A small aiming telescope of about 0.2 kg rides on a larger one, and this bracket holds it. Below, it slides rearward into a shoe for the common finder foot: 32 mm wide at the base, 60° flanks, 8 mm high. A thumbscrew then presses on one flank. The aiming telescope's axis lies 91 mm above the foot's underside. Its 30 mm tube carries an O-ring, 33.7 mm across as fitted, on a 32.6 mm land; the ring sits 1 mm behind the foot's front end and acts as a pivot. In a plane 36 mm further back, two M4 screws at right angles aim the tube against an M6 × 0.75 spring plunger placed diagonally opposite, which pushes with about 19 N. The tube must tilt 1.6° each way. Dew is usual, and we build 3,000 a year.

Foot, stalk and sleeve make one shape that would waste a lot of metal if milled, so at this volume it is die-cast in A380 and powder coated. Only the pivot seat and the threads are machined.

The seat is bored to 33 mm for 11 mm, which squeezes the O-ring by about 0.35 mm a side. A tapered lead-in helps the ring enter. Behind the seat the sleeve stays as cast and widens toward the rear. At the aiming screws it leaves about 2 mm around the tube, and 1.6° of tilt needs 36 × tan 1.6° = 1 mm. Raised bosses give the M4 screws more than 4 mm of thread.

The foot is 46 mm long, and its last 2.5 mm taper so that it finds the shoe in the dark. The stalk is 12 by 24 mm, cored from one side to a 3 mm wall, and the foot is cored from below, which keeps the casting even in thickness.

The model, in OpenSCAD:

```openscad
// Finder bracket.

$fn = 96;
eps = 0.01;

DRAFT = 2;
AIM_THUMB = [4, 14, 7, 11];
FINDER_R = 191;
// the common 32 mm finder dovetail
FOOT_R = 100;
FOOT_Y = 108;
FOOT_L = 46;
FOOT_W = 32;
FOOT_H = 8;
FOOT_FLANK = 60;
FOOT_LEAD = [2.5, 30];  // length and angle of the nose that finds the shoe
STALK_Y = 134;
STALK_W = 12;
STALK_L = 24;
SLEEVE_Y = 103;
SLEEVE_L = 54;
SLEEVE_D = 38;
SLEEVE_BORE = 33;
AIM_Y = 145;
AIM_BOSS = 21.5;
AIM_ANGLES = [0, 270];
PLUNGER_ANGLE = 135;
SLEEVE_SEAT = 11;
LEAD_IN = 2.5;
PLUNGER = [[6, 4.5], [8, 18]];

HIGH = FINDER_R - FOOT_R;
FOOT_TOP = FOOT_W - 2 * FOOT_H / tan(FOOT_FLANK);
SLEEVE = [0, SLEEVE_Y - FOOT_Y, HIGH];
AIMS = concat(AIM_ANGLES, [PLUNGER_ANGLE]);

// A place on the side of the sleeve, its z pointing outward.
module side(angle, r, y) {
    translate([0, y, HIGH]) rotate([0, angle, 0]) translate([0, 0, r]) children();
}

// A drafted pocket that runs into a casting along z, open at z = 0.
module cored(width, length, depth) {
    corner = 2.5;
    round = 0.8;
    steps = 12;
    // centre of the floor fillet
    r = corner - (depth - round) * tan(DRAFT) - round / cos(DRAFT);
    z = depth - round;

    hull()
        for (x = [-1, 1], y = [-1, 1])
            translate([x * (width / 2 - corner), y * (length / 2 - corner), 0])
                rotate_extrude()
                    polygon(concat(
                        [[0, -eps], [corner + eps * tan(DRAFT), -eps]],
                        [for (i = [0 : steps])
                            let (a = DRAFT + (90 - DRAFT) * i / steps)
                            [r + round * cos(a), z + round * sin(a)]],
                        [[0, depth]]
                    ));
}

// dovetail foot with its nose, the ends drafted from the middle
module foot() {
    profile = [
        [0, FOOT_W / 2], [0, -FOOT_W / 2], [FOOT_H, -FOOT_TOP / 2],
        [FOOT_H + 0.4, 0], [FOOT_H, FOOT_TOP / 2]
    ];
    straight = FOOT_L - FOOT_LEAD[0];
    less = FOOT_W * tan(1.5);

    intersection() {
        rotate([0, -90, -90]) hull() {
            linear_extrude(height = straight) polygon(profile);
            translate([0, 0, FOOT_L - eps])
                linear_extrude(height = eps)
                    offset(delta = -FOOT_LEAD[0] * tan(FOOT_LEAD[1]))
                        polygon(profile);
        }
        linear_extrude(height = 300, center = true)
            polygon([
                [0, 0], [FOOT_W, less], [FOOT_W, FOOT_L - less],
                [0, FOOT_L], [-FOOT_W, FOOT_L - less], [-FOOT_W, less]
            ]);
    }
}

module stalk() {
    translate([0, STALK_Y - FOOT_Y, FOOT_H - 1])
        linear_extrude(height = HIGH - FOOT_H)
            offset(r = 1.5) offset(delta = -1.5)
                polygon([
                    for (p = [[0, -1], [1, -1], [1, 1], [0, 1], [-1, 1], [-1, -1]])
                        [p[0] * STALK_W / 2, p[1] * (STALK_L / 2 - abs(p[0]) * 0.3)]
                ]);
}

// sleeve and its bosses
module sleeve() {
    bosses = [[5.5, 10, 5], [5.5, 10, 5], [4.2, 47, 6]];  // top radius, flare, depth

    translate(SLEEVE) rotate([-90, 0, 0]) cylinder(h = SLEEVE_L, d = SLEEVE_D);
    for (i = [0 : len(AIMS) - 1]) {
        top = bosses[i][0];
        flare = bosses[i][1];
        depth = bosses[i][2];
        side(AIMS[i], AIM_BOSS, AIM_Y - FOOT_Y)
            translate([0, 0, -depth])
                cylinder(h = depth, r1 = top + depth * tan(flare), r2 = top);
    }
}

module bracket_casting() {
    difference() {
        union() {
            foot();
            stalk();
            sleeve();
        }

        // pockets in the stalk and under the foot
        translate([-STALK_W / 2, STALK_Y - FOOT_Y, (HIGH - SLEEVE_D / 2 + FOOT_H) / 2])
            rotate([90, 0, 90])
                cored(STALK_L - 6, HIGH - SLEEVE_D / 2 - FOOT_H - 3, STALK_W - 3);
        translate([0, FOOT_L / 2, 0])
            cored(FOOT_TOP - 2, FOOT_L - 7, FOOT_H - 3);
    }
}

// lead-in, seat and relieved bore of the sleeve
module bore() {
    bore_r = SLEEVE_BORE / 2;

    translate(SLEEVE) rotate([-90, 0, 0])
        rotate_extrude()
            polygon([
                [0, -eps],
                [bore_r + 0.6, -eps],
                [bore_r + 0.6, 0],
                [bore_r, LEAD_IN * 0.6 / 1.1],
                [bore_r, SLEEVE_SEAT],
                [bore_r + 0.1, SLEEVE_SEAT],
                [bore_r + 0.8, SLEEVE_L],
                [bore_r + 0.8, SLEEVE_L + eps],
                [0, SLEEVE_L + eps]
            ]);
}

difference() {
    bracket_casting();
    bore();

    holes = [AIM_THUMB[0], AIM_THUMB[0], PLUNGER[0][0]];
    for (i = [0 : len(AIMS) - 1])
        side(AIMS[i], AIM_BOSS, AIM_Y - FOOT_Y)
            translate([0, 0, -7]) cylinder(h = 7 + eps, d = holes[i]);
}
```
